Inside a robot's forearm, this shaft takes the drive for the last axis from a pulley at the rear to one at the wrist. It runs at up to 5,400 rpm with 0.7 Nm at peak, and 200 are needed a year.

Datum is its rear end. The front end is at 924.5 mm. Each pulley has a 17 mm bore 13 mm long, a web for the shaft's end to bear on, and a 2 × 2 × 10 key centred 6.5 mm from that end. Bearings of 17 mm bore sit at 14 to 19 mm (bonded), 505 to 509 mm (a steady in rubber, bonded) and 869 to 874 mm (pressed). The rear two and both pulleys must slide on by hand.

Another shaft, 8 mm thick, runs through the middle on 12 mm bearings, whose rubber sleeves will be made to suit you. Around it turns a tube of 26 mm bore.

Torque hardly matters here: 0.7 Nm gives about 1 MPa. Whirling does. Between its end bearings a 17 × 13 mm tube would whirl at about 3,600 rpm, below its running speed. The steady cuts the longest span to 490 mm, and on rigid supports that means about 10,900 rpm. Rubber lowers it, so it must be tested.

I start from drawn precision tube in C45, sawn to length. The 13 mm bore stays as drawn and leaves 0.5 mm round the inner bearings for their rubber.

The outside is ground to 16.98 mm, so that pulleys and bonded bearings slide on. Only the front bearing's land, 5 mm wide, is 17.008 mm for a press fit, with a 1 mm taper on each side. A keyway 1.2 mm deep is milled near each end. It leaves 0.8 mm of wall, enough for this torque.

The part in FreeCAD (millimetres):

```python
"""Inner drive tube."""

import math
import FreeCAD as App
import Part
from FreeCAD import Vector

LEAD_IN = 0.3
TIGHT, EASE = 0.008, 0.02  # on a shaft in its bearings, k5; off it where hubs slide on


def polar(radius, angle):
    return radius * math.cos(math.radians(angle)), radius * math.sin(math.radians(angle))


FOREARM_LENGTH = 970
WAVE_4_OUT = 21
NOSE_END = 400
EXTENSION_LENGTH = 300
WRIST_WHEEL_FACE = 7
PULLEY_WEB = 8
REAR_PULLEY = -113  # x of the teeth's open end
SHAFT = (17, 13)  # outside, bore
SHAFT_KEY, SHAFT_KEY_AT = (2, 10, 1.2), 6.5  # DIN 6885: width, length, depth in the shaft; its middle from each end
WRIST_START, SEAT_4_Z = NOSE_END + EXTENSION_LENGTH, 38
MULE_X = -146
MULE_TRACK = WRIST_WHEEL_FACE / 2  # the middle of a wrist belt runs so far from the open end of its pulley's teeth
SHAFT_ENDS = (REAR_PULLEY + PULLEY_WEB, FOREARM_LENGTH + MULE_X + MULE_TRACK - PULLEY_WEB)
SHAFT_LENGTH = SHAFT_ENDS[1] - SHAFT_ENDS[0]
SHAFT_LAND = (WRIST_START + SEAT_4_Z + WAVE_4_OUT + 5, 5)  # start and width of the pressed bearing's seat


def spin(profile):
    """Revolves a closed list of (radius, height) about the z axis."""
    outline = Part.makePolygon([Vector(r, 0, z) for r, z in profile + profile[:1]])
    return Part.Face(outline).revolve(Vector(0, 0, 0), Vector(0, 0, 1), 360)


def oblong(width, height, radius):
    x, y = width / 2 - radius, height / 2 - radius
    corners = []
    for i, (cx, cy) in enumerate([(x, y), (-x, y), (-x, -y), (x, -y)]):
        corners.append([Vector(cx, cy, 0) + Vector(*polar(radius, 90 * i + turn), 0) for turn in (0, 45, 90)])
    edges = []
    for corner, following in zip(corners, corners[1:] + corners[:1]):
        edges.append(Part.Arc(*corner).toShape())
        edges.append(Part.makeLine(corner[2], following[0]))
    return Part.Face(Part.Wire(edges))


def shaft_profile():
    """Hubs and bonded bearings slide along it, and only the seats of pressed bearings are tight."""
    d, bore = SHAFT
    loose, tight = (d - EASE) / 2, (d + TIGHT) / 2
    start, width = SHAFT_LAND[0] - SHAFT_ENDS[0], SHAFT_LAND[1]
    outside = [
        (loose - LEAD_IN, 0),
        (loose, LEAD_IN),
        (loose, start - 1),
        (tight, start),
        (tight, start + width),
        (loose, start + width + 1),
        (loose, SHAFT_LENGTH - LEAD_IN),
        (loose - LEAD_IN, SHAFT_LENGTH),
    ]
    inside = [
        (bore / 2 + LEAD_IN, SHAFT_LENGTH),
        (bore / 2, SHAFT_LENGTH - LEAD_IN),
        (bore / 2, LEAD_IN),
        (bore / 2 + LEAD_IN, 0),
    ]
    return outside + inside


shape = spin(shaft_profile())

key = oblong(SHAFT_KEY[1], SHAFT_KEY[0], 0.99).extrude(Vector(0, 0, -SHAFT_KEY[2]))
keys = []
for z in (SHAFT_KEY_AT, SHAFT_LENGTH - SHAFT_KEY_AT):
    place = App.Placement(Vector(SHAFT[0] / 2, 0, z), App.Rotation(Vector(0, 1, 0), 90))
    keys.append(key.transformed(place.toMatrix()))

result = shape.cut(keys)
Part.show(result)
```
